Fingers need a hold in a flat cabinet door of 1.2 mm steel. The door has a notch in its front edge, and this part makes a pocket behind it.

Datum: the door's front edge at mid-height, on the inner face of the skin. The notch is 27 mm deep. It is 220 mm high at its inner end and widens to 252 mm, reached 4 mm before the edge. The edge is folded 15 mm into the cabinet, with a bend that begins 2.4 mm before the edge, and the notch is cut through this fold too. The cut steel must not touch the fingers. Behind the skin 34 mm is free; ahead of the door's edge stands a fixed wall, so nothing may pass that edge.

Magnets hold the door shut. The user hooks the fingers behind the skin and pulls outward with up to 31 N. The part is wiped with ethanol, and each cabinet has two, which makes 800 a year.

The pocket is an ABS injection moulding with 2.5 mm walls; where the end walls slope along the notch they are 2.1 mm thick. It is 255 mm long, about 22 mm deep behind the skin, and ends 3 mm short of the door's edge.

Going away from the edge it runs 45 mm in, 18 mm further than the notch. The wall that stays there against the skin is the finger's lip, with 17 mm of room behind it. The pull therefore presses the lip against the steel. The lip stands 1.5 mm past the notch's cut edge, so fingers bear on plastic. At the notch's two sloping ends the pocket's own wall has to cover the steel. In a pocket 258 mm long it would be at most 0.2 mm proud there, and a finger could touch the cut edge. The pocket is therefore 1.5 mm shorter at each end, 255 mm in all, and its wall stands at least 1 mm proud, also of the cut in the fold.

The pocket opens toward the door's edge, which lets one core form the inside without a slide; its faces lean 0.6° for this. Corners are rounded 3.75 mm outside and 1.25 mm inside, so the wall stays even. On the two end walls the outer edges next to the skin are left sharp, which keeps these walls flat for gluing. Along the slopes they overlap the steel by only about 0.7 mm, so the glue holds mainly on the lip, which lies flat on the skin for 14 mm.

CAD program (CadQuery, mm):

```python
"""Grip."""

from math import radians, tan
import cadquery as cq

NOTCH_W, NOTCH_HALF, NOTCH_MOUTH = 27, 110, 126
GRIP_REACH, GRIP_DEEP, GRIP_T, GRIP_DRAFT, GRIP_GAP, GRIP_LIP = 45, 22, 2.5, 0.6, 3, 1.5 - NOTCH_W
GRIP_HALF, GRIP_MOUTH = NOTCH_HALF - 1.5, NOTCH_MOUTH - 1  # the end walls stand proud of the notch's cut edges

ACROSS = "XZ"  # the inner face of the door's skin


def grip_body(inset):
    """Along x from the door's edge, y into the cabinet; the pocket widens toward +x.

    It is drawn askew by the draft: on the door it is turned +0.6 degrees about z at x = -27, y = 0, so that its outer wall lies flat on the skin.
    """
    rows = [(inset - GRIP_REACH, GRIP_HALF - 1), (-NOTCH_W, GRIP_HALF), (-GRIP_GAP, GRIP_MOUTH)]
    sections = []
    for x, half in rows:
        lean = (-NOTCH_W - x) * tan(radians(GRIP_DRAFT))
        sections.append(
            cq.Workplane("YZ", origin=(x, GRIP_DEEP / 2, 0))
            .rect(GRIP_DEEP - 2 * (inset + lean), 2 * (half + GRIP_T - inset))
            .val()
        )

    def rounded(edge):
        centre = edge.Center()
        closed = centre.x < inset - GRIP_REACH + 1
        lengthwise = edge.BoundingBox().xlen > 1
        return closed or (lengthwise and (inset > 0 or centre.y > GRIP_DEEP / 2))

    return (
        cq.Workplane(obj=cq.Solid.makeLoft(sections, True))
        .clean()
        .edges()
        .filter(rounded)
        .fillet(1.5 * GRIP_T - inset)  # the end walls stay flat where they are glued
    )


def grip_window():
    """Opens the pocket to the outside; what is left of that wall is the finger's lip."""
    half = [(GRIP_LIP, GRIP_HALF + (GRIP_LIP + NOTCH_W) * (GRIP_MOUTH - GRIP_HALF) / (NOTCH_W - GRIP_GAP)), (-GRIP_GAP, GRIP_MOUTH)]
    return (
        cq.Workplane(ACROSS)
        .polyline([(x, -z) for x, z in half] + half[::-1])
        .close()
        .extrude(GRIP_DEEP / 2, both=True)
    )


result = grip_body(0).cut(grip_body(GRIP_T).add(grip_window()))
```
